Design the point from which a hexacopter carries its load on a line. It fits against the flat underside of a 3 mm battery tray, which has two 4.5 mm holes, 25 mm ahead of and 25 mm behind the aircraft's centre; above each stands an M4 threaded standoff, 12 mm deep, that leads the pull to the frame. The crew's shackle has an 8 mm pin, a 16 mm jaw and ears 16 mm across. The load is 6.5 kg, or 128 N when the aircraft pulls up at 2 g. Nothing may reach more than 35 mm below the tray, or it touches rough grass. Two are needed a year, for use in dust and smoke.

A shackle pin wears on the eye's edge, so I want metal here: 6061, milled from flat bar in profile and anodised. It is 12 mm thick, which leaves 2 mm on each side in the jaw.

The bore is 10 mm for the 8 mm pin, chamfered 0.5 mm. Its axis lies 16 mm below the tray, so the shackle's ears swing with 8 mm to spare. With a 22 mm round lug the eye reaches 27 mm down, inside the 35 mm allowed.

The base is 62 mm long and 5 mm thick. M4 x 16 screws pass through it and the tray and grip 8 mm of thread in the standoffs, so the tray itself carries none of the load. Fillets of 4 mm join lug and base. Where they end, the base bends with 64 N x 10 mm / 50 mm³ = 13 MPa. The size follows from the shackle and the screws, not from strength.

The part in FreeCAD (millimetres):

```python
"""Payload eye, drawn upside down: z = 0 is the face against the tray, and +z points down from it."""

import math

import FreeCAD as App
import Part
from FreeCAD import Vector

CLEAR = {2: 2.4, 3: 3.4, 4: 4.5}  # clearance holes
LEAD_IN = 0.5
HANGER_MIDDLE_Y = 25
EYE_T, EYE_BASE, EYE_D, EYE_BORE, EYE_DROP, EYE_ROUND = 12, (62, 5), 22, 10, 16, 4  # for sling loads only, which lie beside the aircraft until it lifts off
SIDES = (-1, 1)
MIDDLE_HANGERS = [(0, s * HANGER_MIDDLE_Y) for s in SIDES]


def blind_holes(shape, points, d, depth, z=0):
    """Holes that run up from z, in the open part."""
    return shape.cut([Part.makeCylinder(d / 2, depth, Vector(x, y, z)) for x, y in points])


def eye_outline():
    def at(y, z):
        return Vector(-EYE_T / 2, y, z)

    half, top = EYE_BASE[0] / 2, EYE_BASE[1]
    r = EYE_D / 2
    foot = r + EYE_ROUND
    bend = EYE_ROUND * (1 - math.sqrt(0.5))
    edges = [
        Part.makePolygon([at(-foot, top), at(-half, top), at(-half, 0), at(half, 0), at(half, top), at(foot, top)]).Edges,
        [
            Part.Arc(at(foot, top), at(r + bend, top + bend), at(r, top + EYE_ROUND)).toShape(),
            Part.LineSegment(at(r, top + EYE_ROUND), at(r, EYE_DROP)).toShape(),
            Part.Arc(at(r, EYE_DROP), at(0, EYE_DROP + r), at(-r, EYE_DROP)).toShape(),
            Part.LineSegment(at(-r, EYE_DROP), at(-r, top + EYE_ROUND)).toShape(),
            Part.Arc(at(-r, top + EYE_ROUND), at(-r - bend, top + bend), at(-foot, top)).toShape(),
        ],
    ]
    return Part.Face(Part.Wire(edges[0] + edges[1]))


eye = eye_outline().extrude(Vector(EYE_T, 0, 0))
eye = eye.cut(Part.makeCylinder(EYE_BORE / 2, EYE_T, Vector(-EYE_T / 2, 0, EYE_DROP), Vector(1, 0, 0)))
eye = eye.makeChamfer(LEAD_IN, [e for e in eye.Edges if isinstance(e.Curve, Part.Circle) and abs(e.Curve.Radius - EYE_BORE / 2) < 0.01])
eye = blind_holes(eye, MIDDLE_HANGERS, CLEAR[4], EYE_BASE[1])

result = eye
Part.show(result)
```
